- Joins a puppet's jaw flap to its hinge pin. Each of two jaws has one at either side, so four are made a year.
- Datum: the pin's axis.
- Pin: 3 mm steel, fixed in a post and reaching 5 mm inward from the post's face. The jaw swings up to 37° on it.
- Flap: 5 mm plywood. Its near face lies 1.6 mm off the axis and its back edge 1.6 mm behind it. The corner has a notch, 8 mm along the side and 4.3 mm deep.
- The notch's inner wall is 5.3 mm from the post's face.
- A fixed deck lies 3.8 mm from the axis, on the side away from the flap.
- Load: about 3 N at the pin, from the link and the knit's weight.
- Dry, unlubricated, indoor use.

The pin runs outside the flap, so something must reach round the flap's corner to it. A piece of 5 mm plywood does that and leaves 0.3 mm to the post.

Its block fills the notch through the flap's full thickness. A lap, 3 mm long and 1.6 mm thick at its tip, continues on the flap's near face, so the glue has a second face to hold and the ear sits square.

Round the pin the radius is 3.5 mm, the most that turns over the deck with 0.3 mm to spare. The hole is drilled to 3.2 mm for a free fit, which leaves 1.9 mm of wood. At 3 N that is 3 / (2 × 1.9 × 5) = 0.16 MPa. It is still the weak place if the jaw is wrenched. The laser cuts the outline, and the same piece turned over fits the other places.

The part in FreeCAD (millimetres):

```python
"""Hinge ear."""

import math
import FreeCAD as App
import Part
from FreeCAD import Vector

PLY = 5
PIN_BEARING = 3.2
HINGE_OFF = 1.6  # the hinge line lies this far ahead of the back edge and outside the flap
EAR_R, EAR_L, EAR_LAP = 3.5, 8, 3  # an ear fills its notch and laps on to the flap's outer face


def sin(degrees):
    return math.sin(math.radians(degrees))


def cos(degrees):
    return math.cos(math.radians(degrees))


def leave_circle(start, end):
    """Where the line from start, a point on a circle about the origin, to end leaves that circle."""
    d = end - start
    return start - d * (2 * start.dot(d) / d.dot(d))


front, inner = HINGE_OFF - EAR_L, HINGE_OFF + PLY
back_start = Vector(EAR_R, 0, 0)
back_end = Vector(HINGE_OFF, inner, 0)
lap_end = Vector(front - EAR_LAP, 0, 0)
lap_start = Vector(-EAR_R * sin(20), -EAR_R * cos(20), 0)

arc_end = leave_circle(back_start, back_end)
arc_start = leave_circle(lap_start, lap_end)

outline = Part.makePolygon([
    arc_end,
    back_end,
    Vector(front, inner, 0),
    Vector(front, HINGE_OFF, 0),
    Vector(front - EAR_LAP, HINGE_OFF, 0),
    lap_end,
    arc_start,
])
arc = Part.Arc(arc_start, Vector(0, -EAR_R, 0), arc_end).toShape()
profile = Part.Face(Part.Wire(outline.Edges + [arc]))

ear = profile.extrude(Vector(0, 0, PLY))
ear = ear.cut(Part.makeCylinder(PIN_BEARING / 2, PLY + 2, Vector(0, 0, -1)))

result = ear
Part.show(result)
```
